The encoders of a robot arm keep their count from a small battery board, which sits in the arm's cast base under a hatch. Design the lid. The hatch is 164 by 64 mm with 8 mm corners. The milled land round it reaches 102 mm from the hatch's centre lengthwise and 45 mm crosswise, and can be drilled and tapped. A 1 mm rubber gasket lies between, and polishing dust and splashes must stay out (IP54). The board, 150 by 58 mm with four 3.2 mm holes on 140 by 48 mm, must hang under the lid and come out with it when the cells are changed.

A flat lid is enough, so it is laser cut from 3 mm DC01 sheet and painted, with no bends. At 200 by 86 mm it stays 2 mm inside the land.

A thin gasket leaks between screws that are far apart. Twelve M4 screws therefore go round the rim, 46 mm apart along the long sides. Those rows lie 37.5 mm from the centre line, in the middle of the 11 mm strip between hatch and edge, which leaves 3.25 mm of sealing rubber on each side of a 4.5 mm hole.

Four 4.2 mm holes on 140 by 48 mm take blind self-clinching standoffs. They fill their holes, so the board hangs from the lid with no screw through it and no extra seal. The board clears the hatch by 7 mm at its ends and 3 mm at its sides.

The model, in OpenSCAD:

```openscad
// Battery cover.

$fn = 96;
eps = 0.01;

CLEAR_M4 = 4.5;

HATCH_PITCH = 46;
HATCH_ROW = 37.5;  // twelve screws keep the gasket squeezed all round
HATCH_SCREWS = [
    for (y = [-HATCH_ROW, 0, HATCH_ROW], k = [-2:2])
        if (y != 0 || abs(k) == 2) [k * HATCH_PITCH, y]
];

BATTERY_COVER = [200, 86];
BATTERY_COVER_R = 5;
BATTERY_COVER_T = 3;
BOARD_SCREWS = [140, 48];
STANDOFF_D = 4.2;

module oblong(size, r) {
    offset(r = r)
        square([size.x - 2 * r, size.y - 2 * r], center = true);
}

module drill(places, d, depth) {
    for (p = places)
        translate([p.x, p.y, -eps])
            cylinder(d = d, h = depth + 2 * eps);
}

function corners(size) = [
    for (sx = [-1, 1], sy = [-1, 1]) [sx * size.x / 2, sy * size.y / 2]
];

difference() {
    linear_extrude(BATTERY_COVER_T)
        oblong(BATTERY_COVER, BATTERY_COVER_R);
    drill(HATCH_SCREWS, CLEAR_M4, BATTERY_COVER_T);
    drill(corners(BOARD_SCREWS), STANDOFF_D, BATTERY_COVER_T);
}
```
